Users look through a port in a centrifuge's lid to see whether the rotor has stopped, and this part holds the port's lower pane, 28 mm across and 2 mm thick, in the chamber's plastic ceiling. The ceiling has a 32 mm hole that runs 8.5 mm up from its underside to a steel plate with a hole of the same size, through which the pane is put in from above; a second window on the same axis is 24 mm clear. The rotor's centre turns 61 mm below the ceiling, the underside is cold, damp and wiped with 70% ethanol, and 3,000 are needed a year.

The pane comes from above and this ring from below, so the ring needs a ledge under the pane and a flange under the ceiling. Both are round and share an axis, which makes it a turned part. I choose 6061 aluminium, which cuts cleanly and stands damp and 70% ethanol.

The flange is 45 mm across and 2 mm thick. It covers the edge of the 32 mm hole by 6.5 mm all round, and that face takes the adhesive.

A 31.8 mm spigot centres the ring in the hole. It is 6 mm long and ends 2.5 mm short of the steel plate, so the flange always seats first.

Inside, a 28.2 mm bore takes the pane with 0.1 mm a side. The pane rests on a ledge 2 mm wide and 3 mm thick. The opening below it is 24 mm, the same as the upper window, so neither narrows the view.

The part in CadQuery (millimetres):

```python
"""Port ring."""

import cadquery as cq

PORT_RING_D = 45
PORT_D = 32
PANE_D = 28
SIGHT_D = 24

r, seat = PORT_D / 2 - 0.1, PANE_D / 2 + 0.1

result = (
    cq.Workplane("XY", origin=(0, 0, -2))
    .circle(PORT_RING_D / 2)
    .extrude(2)
    .faces(">Z")
    .workplane()
    .circle(r)
    .extrude(6)
    .faces(">Z")
    .workplane()
    .hole(2 * seat, 5)
    .faces(">Z")
    .workplane()
    .hole(SIGHT_D)
)
```
